Two of these pieces, back to back on a mid-plane, form the forked hand lever of a cabinet switch. Sizes count from the pivot axis and that mid-plane.

- **Pivot:** 9.525 mm studs, ending 17.7 mm from the mid-plane.
- **Disc springs:** one round each stud, 20 x 10.2 x 0.8 mm and 1.35 mm high when free. It sits in the 0.95 mm between the fixed housing and the fork's cheek, and at that height pushes the cheek outward with 748 N.
- **Crank bolt:** M6, 24 mm out. Its spacers end 13.65 mm from the mid-plane.
- **Fork root:** a steel plate 25 x 21.2 x 2.28 mm braces it inside, with its inner face 39.2 mm out. A fixed guard of 38 mm radius lies within.
- **Grip:** its socket runs from 85 to 151 mm and narrows from 25.1 x 7.4 to 23.6 x 6.1 mm. A 4 mm pin crosses it at 140 mm.
- **Front wall:** 18 mm behind the pivot.

The lever must survive 294 N at 180 mm, in its plane of swing, with the crank bolt against a stop. It works indoors. Our multi-stage press tools take parts up to about 200 mm long. Yearly need: 6,000.

The piece is symmetrical about its long axis, so turned over it makes the other half, and one tool serves both. Its flat length is about 172 mm, which suits a multi-stage tool.

It is 3.04 mm S355, bent to an inside radius of one thickness. The cheek stands 13.65 mm off the mid-plane, against the spacers. Its 12.5 mm end radius clears the wall.

At the bolt holes, 294 x 156 mm over both halves (624 mm³) gives 74 MPa. The fork's root is worse, because each side is twisted by 147 x 137 mm = 20 N m. With the brace welded on, it acts as 5.3 mm of steel: 20,100/(0.29 x 25 x 5.3²) = about 99 MPa in shear, roughly half of what S355 bears.

The disc springs also bend each cheek outward about the bolt. The cheek gives some 0.17 mm at the pivot, which eases the push from 748 to about 465 N. At the bolt hole, 465 x 24 mm = 11.2 N m over 29 mm³ comes to 385 MPa, above the 355 MPa of S355, so the cheek's faces yield slightly there. Bending it right through would take 15.4 N m, so it holds, even with the hand's 74 MPa on top.

The tangs are spot-welded at 80 mm, and the lever is then zinc-plated. Each tang tapers from 25 to 23.5 mm. A half-sheared pad, 0.59 mm high, takes up the socket's draft near its mouth. The 4 mm hole grips the pin. A pressed bulge lies between fork and grip.

The model, in build123d:

```python
"""Lever half."""

from math import radians, tan
from build123d import *

UP = (Align.CENTER, Align.CENTER, Align.MIN)
SNUG = 0.1
PLAY = 0.2
DRAFT = 0.6
PIN_D = 6
BUSH_D = 9.525
LEVER_W, LEVER_T, LEVER_R, LEVER_FORK, LEVER_BRIDGE, LEVER_END, LEVER_END_W = 25, 3.04, 3.04, 27.3, 43, 150, 23.5  # end inside the grip
BULGE_AT, BULGE_L, BULGE_W, BULGE_H = 63.5, 16, 5, 4.5
SPOT_AT, SPOT_PITCH, SPOT_D, SPOT_DEEP = 80, 13, 5, 0.15  # dents that the spot welds leave
TANG_PAD_AT, TANG_PAD_D = 91, 6  # half-sheared pads fill the draft of the grip's socket
THROW = 24
BOLT_AT = THROW  # the crank bolt's hole
GRIP_FROM = 85
GRIP_PIN = 140
GRIP_PIN_D = 4
TANG_PAD_H = (LEVER_END - TANG_PAD_AT - TANG_PAD_D / 2) * tan(radians(DRAFT))
LEVER_LINE = [(LEVER_END, LEVER_T / 2), (LEVER_BRIDGE, LEVER_T / 2), (LEVER_BRIDGE, (LEVER_FORK + LEVER_T) / 2), (-LEVER_W / 2, (LEVER_FORK + LEVER_T) / 2)]


def both_sides(half):
    return [(-x, y) for x, y in reversed(half)] + half


def folded(line, t, r):
    """Section of a strip of thickness t, bent with inside radius r."""
    with BuildSketch(mode=Mode.PRIVATE) as section:
        with BuildLine() as path:
            FilletPolyline(*line, radius=r + t / 2)
        sweep(path.wire().perpendicular_line(t, 0), path.wire())
    return section.sketch


with BuildPart() as p:
    with BuildSketch(Plane.XZ):
        add(folded(LEVER_LINE, LEVER_T, LEVER_R))
    extrude(amount=LEVER_W / 2, both=True)
    with BuildSketch():
        Polygon(*both_sides([(LEVER_W / 2, 0), (LEVER_W / 2, GRIP_FROM), (LEVER_END_W / 2, LEVER_END)]), align=None, rotation=-90)
        Circle(LEVER_W / 2)
    extrude(amount=LEVER_FORK, mode=Mode.INTERSECT)
    for z, mode in ((LEVER_T, Mode.ADD), (0, Mode.SUBTRACT)):
        with BuildSketch(Pos(BULGE_AT, 0, z)):
            RectangleRounded(BULGE_L + 2 * BULGE_H, BULGE_W + 2 * BULGE_H, BULGE_H + 2)
        extrude(amount=BULGE_H, taper=45, mode=mode)
        with Locations((TANG_PAD_AT, 0, z)):
            Cylinder(TANG_PAD_D / 2, TANG_PAD_H, align=UP, mode=mode)
    with Locations((SPOT_AT, 0, LEVER_T)), GridLocations(0, SPOT_PITCH, 1, 2):
        Hole(SPOT_D / 2, SPOT_DEEP)
    for x, d in ((0, BUSH_D + SNUG), (BOLT_AT, PIN_D + PLAY), (GRIP_PIN, GRIP_PIN_D)):
        with Locations((x, 0)):
            Hole(d / 2)

result = p.part
```
